Two fast slides end their travel on rubber-like buffers. Each buffer needs a seat that holds it out beside a frame tube. One seat should suit all four places.

- Buffer: 50 mm across, 50 mm long, stud M8 x 12. Peak force 8 kN along its axis.
- Buffer centre to the nearest edge of the tube: 8 mm on an 80 mm wide tube, 30 mm on a 50 mm tube, 55 mm on two 50 mm beams.
- On the tube with 30 mm, the buffer points back past the tube; elsewhere it points away from it.
- A moving rack passes 30 mm from the buffer's centre on one side.
- The seat stays on the frame for life; buffers are changed by hand.
- Needed: 80 a year.

The worst place is the beam whose edge is 55 mm from the buffer's centre. There 8 kN bends the seat with 440 N m. A section of 50 x 20 mm takes this at 440,000 / 3,333 = 132 MPa; 12 mm plate would reach 367 MPa and yield. So the seat is 20 mm S235, laser-cut and welded to the tube.

Its width of 50 mm equals the buffer's and leaves 5 mm to the rack. With 125 mm of length it still overlaps the farthest beam by 45 mm. Two 20 mm radii round the nose near the buffer's outline.

The M8 thread goes right through. A buffer can then be screwed in from either face, and one piece serves all four places. Without this thread no buffer could be fastened to the seat. It lies on the centreline, 25 mm from the end of the nose, so that the buffer's edge is flush with the nose. The program draws its core hole of 6.8 mm, which is drilled and tapped M8 after the plate is cut.

CAD program (CadQuery, mm):

```python
"""Buffer seat. Welded across a tube of the frame; its round nose holds a buffer out beside it."""

import cadquery as cq

BUFFER_D = 50
BUFFER_CORE_D = 6.8  # core hole of the M8 thread
BUFFER_SEAT_L = 125
BUFFER_SEAT_T = 20

result = (
    cq.Workplane("XY")
    .center(0, (BUFFER_SEAT_L - BUFFER_D) / 2)
    .rect(BUFFER_D, BUFFER_SEAT_L)
    .extrude(BUFFER_SEAT_T)
    .edges("|Z and <Y")
    .fillet(20)
    .faces(">Z")
    .workplane(origin=(0, 0, 0))
    .hole(BUFFER_CORE_D)  # tapped M8 right through: a buffer fits either face
)
```
